A quadcopter's landing leg plugs into its body and is held by a hand nut. The part wanted is the fixed receiver for the leg.

Distances run down the leg's axis from the carrier's flat face, in mm.
- Carrier: four M4 threads on an 11.2 mm square. The key can only come up the leg's axis from below.
- Body shell: a hole that leaves 28.8 across, at about 12 down.
- Leg plug: 23.93 across, reaches up to 37 from the face. Its flange, 28 across, stops at 67. A slot 3.2 wide in its upper end must find a 3 mm cross pin at 40, square to the skid.
- Hand nut: thread M30 x 1.5, reaching from the flange up to 48.
- Landing: 150 N up at the skid, 330 down the axis, which leans 32° from vertical.
- Mud and rain. Needed: 300 a year.

The receiver is a cup on the leg's axis, turned from 6061-T6 bar from both ends. It is 67 mm long, with a 24 mm bore that guides the plug over its full 30 mm and runs on to a 5 mm floor. The four M4 screws sit on that floor, inside the bore, where a long key reaches them through the mouth.

The outside is 28 mm, which passes the shell with 0.4 mm a side. Only the lower part swells to 30 mm for the nut's thread.

The landing load bends the wall most at the cross pin's hole, 290 mm from the skid: 150 x 290 x sin 32° = 23 N m on about 850 mm³, or 27 MPa. At the floor the moment is 26 N m, which pulls the two most loaded screws with about 570 N each. A 0.5 mm lead-in at the mouth helps the plug in.

The part in FreeCAD (millimetres):

```python
"""Leg socket. z runs up the leg from the skid's axis: the carrier's face is at z = 330, the mouth at z = 263."""

import FreeCAD as App
import Part
from FreeCAD import Vector

TUBE_D = 24
CLEAR = {2: 2.4, 2.5: 2.9, 3: 3.4, 4: 4.5}
LOCK_THREAD = 30
SLEEVE_D = 28
PLUG_FLANGE_Z = (260, 263)
SOCKET_TOP, SOCKET_FLOOR, SOCKET_THREAD_END = 330, 5, 282
SOCKET_SCREWS = [(x, y) for x in (-5.6, 5.6) for y in (-5.6, 5.6)]
KEY_PIN_Z = 290


def turned(outside, inside):
    """Revolves a profile. Both lists hold (diameter, place along the axis), in the same direction."""
    half = [Vector(0, d / 2, z) for d, z in [*outside, *inside[::-1]]]
    sheet = Part.Face(Part.makePolygon(half + half[:1]))
    return sheet.revolve(Vector(0, 0, 0), Vector(0, 0, 1), 360)


SOCKET_MOUTH = PLUG_FLANGE_Z[1]
SOCKET_OUTSIDE = [(SLEEVE_D, SOCKET_MOUTH), (LOCK_THREAD, SOCKET_MOUTH + 1), (LOCK_THREAD, SOCKET_THREAD_END), (SLEEVE_D, SOCKET_THREAD_END), (SLEEVE_D, SOCKET_TOP - 0.4), (SLEEVE_D - 0.8, SOCKET_TOP)]
SOCKET_BORE = [(TUBE_D + 1, SOCKET_MOUTH), (TUBE_D, SOCKET_MOUTH + 0.5), (TUBE_D, SOCKET_TOP - SOCKET_FLOOR), (0, SOCKET_TOP - SOCKET_FLOOR), (0, SOCKET_TOP)]

socket = turned(SOCKET_OUTSIDE, SOCKET_BORE)
holes = [Part.makeCylinder(CLEAR[4] / 2, SOCKET_FLOOR + 2, Vector(x, y, SOCKET_TOP - SOCKET_FLOOR - 1)) for x, y in SOCKET_SCREWS]
holes.append(Part.makeCylinder(3 / 2, LOCK_THREAD, Vector(-LOCK_THREAD / 2, 0, KEY_PIN_Z), Vector(1, 0, 0)))
socket = socket.cut(holes)

result = socket
Part.show(result)
```
